To reach the wiring at the rear of a benchtop oven, a technician unscrews this panel and lifts it away. It covers a cabinet 356 mm wide and 389 mm high, whose edges turn inward in flush flanges 20 mm wide, and the control bay's own rear panel begins at its right edge, seen from behind; from the middle of the lower edge, 3.5 mm tapping screws enter those flanges at 167 mm to either side, 44, 194 and 344 mm up, and on the centreline 11 and 378 mm up. Its inner face carries an insulation board 271 mm square and 20 mm thick, centred 211 mm up, which faces a chamber at 200 °C, and an M4 earth stud 38 mm up on the centreline; 400 are made a year.

A flat sheet does this job. The cabinet already has flanges all round the opening, and they hold the panel's edges straight. A folded rim on the panel would run into them. So it is 1 mm DC01 steel, laser-cut to 356 x 389 mm and powder-coated, with no bends.

The outline is flush with the cabinet, which lets the control bay's rear panel sit right beside it. The corners are rounded to 2 mm, since the panel is handled whenever the wiring is reached.

Eight 4.2 mm holes take the screws. They leave 0.35 mm round each 3.5 mm thread, so small errors between panel and flanges do not stop a screw from starting. The middle of the panel is left whole, and the insulation board can be glued to it and come away with it. Steel also lets the earth stud be welded on.

The part in build123d (millimetres):

```python
"""Back panel, placed as in the oven: centreline at x = 0, lower edge at z = 17, outer face at y = 356."""

from build123d import *

SKIN = 1
HALF, DEPTH, BOTTOM, TOP = 178, 356, 17, 406
REAR = DEPTH - SKIN
SCREW_LINE = 11
CLEAR_TAPPING = 4.2
BACK = Rot(-90, 0, 0)
BACK_SCREWS = [Pos(x, DEPTH, z) * BACK for xs, zs in [((SCREW_LINE - HALF, HALF - SCREW_LINE), (61, 211, 361)), ((0,), (BOTTOM + SCREW_LINE, TOP - SCREW_LINE))]
               for x in xs for z in zs]
CUT = Mode.SUBTRACT


def slab(w, h, z0, z1, r=0, mode=Mode.ADD):
    with BuildSketch(Plane.XY.offset(z0)) as outline:
        RectangleRounded(w, h, r) if r else Rectangle(w, h)
    add(extrude(outline.sketch, z1 - z0, mode=Mode.PRIVATE), mode=mode)


def boss(d, z0, z1, mode=Mode.ADD):
    with Locations((0, 0, (z0 + z1) / 2)):
        Cylinder(d / 2, abs(z1 - z0), mode=mode)


def pierce(places, d, frame=Pos()):
    """Holes through the sheet at these places, for a piece that stands at frame."""
    with Locations(*[frame.inverse() * p for p in places]):
        boss(d, -9, 2, CUT)


with BuildPart() as back:
    with Locations((0, REAR + SKIN / 2)):
        slab(2 * HALF, SKIN, BOTTOM, TOP)
    fillet(back.edges().filter_by(Axis.Y), 2)
    pierce(BACK_SCREWS, CLEAR_TAPPING)

result = back.part
```
